Above one end of a gantry's bridge, an oil pump and a terminal box need a shelf that also tows an energy chain. The shelf rests on two bars along its front edge. Datum is the middle of the bridge's end plate, at its front face, with x along the travel and y to the rear. M8 screws pass through the bars at x = ±115 and ±175, y = 12.5 mm. The bars reach from x = −280 to −95 and from 10 to 195 mm. Behind each, at x = −271 and 19, a gusset 6.35 mm thick and 52 mm deep is welded under the shelf and reaches y = 292 mm. A welded wall for the equipment stands at y = 370, from x = −283 to 363, and loads the shelf with 200 N. The chain's end takes two M6 screws at x = −179, y = 425 and 475, and weighs 50 N. Cables for the box rise at (92, 307). Forty a year are required.

Everything hangs behind the front row of screws, so the plate works as a cantilever. I laser-cut it from 6.35 mm S235; it is flat, and the bars, gussets and wall are welded to it.

The main area is 660 mm wide and runs from y = −6 to 382 mm, which puts 12 mm of plate behind the wall's front face for its weld. Only the chain needs to go further back, so a tongue 110 mm wide reaches y = 518 mm there, and the rest of the plate stops at the wall.

At the screw row, equipment, chain and the plate's own 13.5 kg give about 118 Nm. The bars hold the plate over 370 mm, or 334 mm less the screw holes. Without any help from the gussets, that is 53 MPa, under a quarter of the 235 MPa at which S235 yields. Four 9 mm holes take the M8 screws and two 6.6 mm holes the chain's. A 50 mm hole lets the cables up, with room for a rubber edge.

The part in OpenSCAD (millimetres):

```openscad
// X deck.

$fn = 96;

SPAN_Y = 3000;
CLEAR_6 = 6.6;
CLEAR_8 = 9;
BEAM_W = 203.2;
BEAM_FACE = SPAN_Y / 2 - BEAM_W / 2;
PLATE = 6.35;
PLATE_GAP = 43;
PLATE_T = 25;
PLATE_CORNER = 6;
BRIDGE_X = 1235;
SADDLE_Y = BEAM_FACE - PLATE_GAP - PLATE_T;
FOOT_BAR_X = [955, 1245];
FOOT_BAR_HOLES = [105, 165];
X_DECK_LEFT = 945;
X_DECK_RIGHT = 1605;
X_DECK_REAR = 1712;
X_DECK_TONGUE = [1010, 1120, 1848];
X_DECK_WAY = 50;
WALL_Y = 1700;
X_BOX_X = 1427;
CHAIN_RADIUS = 140;
CHAIN_LINKS = 22;
BEND_LINKS = 7;
CHAIN_END_L = 70;
CHAIN_HOLES = 25;
X_CHAIN_Y = 1780;
X_BEND_X = -280;
BOX_D = 125;
BOX_ENTRY = -100;

LINK = 2 * CHAIN_RADIUS * sin(180 / (2 * BEND_LINKS));
MOVING_END_X = X_BEND_X + CHAIN_LINKS * LINK - CHAIN_END_L / 2;
DECK_WAY = [X_BOX_X + BOX_ENTRY, WALL_Y - BOX_D / 2];

eps = 0.01;

module hole(at, d) {
    translate([at[0], at[1], -eps])
        cylinder(d = d, h = PLATE + 2 * eps);
}

// Rounds the outer corners, then the inner ones.
module outline(points, r) {
    offset(r = -r) offset(delta = r)
        offset(r = r) offset(delta = -r)
            polygon(points);
}

first = X_DECK_TONGUE[0];
last = X_DECK_TONGUE[1];
rear = X_DECK_TONGUE[2];
corners = [
    [X_DECK_LEFT, SADDLE_Y - 6],
    [X_DECK_RIGHT, SADDLE_Y - 6],
    [X_DECK_RIGHT, X_DECK_REAR],
    [last, X_DECK_REAR],
    [last, rear],
    [first, rear],
    [first, X_DECK_REAR],
    [X_DECK_LEFT, X_DECK_REAR]
];

translate([-BRIDGE_X, -SADDLE_Y, 0])
difference() {
    linear_extrude(height = PLATE)
        outline(corners, PLATE_CORNER);

    for (x = FOOT_BAR_X, along = FOOT_BAR_HOLES)
        hole([x + along, SADDLE_Y + PLATE_T / 2], CLEAR_8);

    for (y = [-CHAIN_HOLES, CHAIN_HOLES])
        hole([MOVING_END_X, X_CHAIN_Y + y], CLEAR_6);

    hole(DECK_WAY, X_DECK_WAY);
}
```
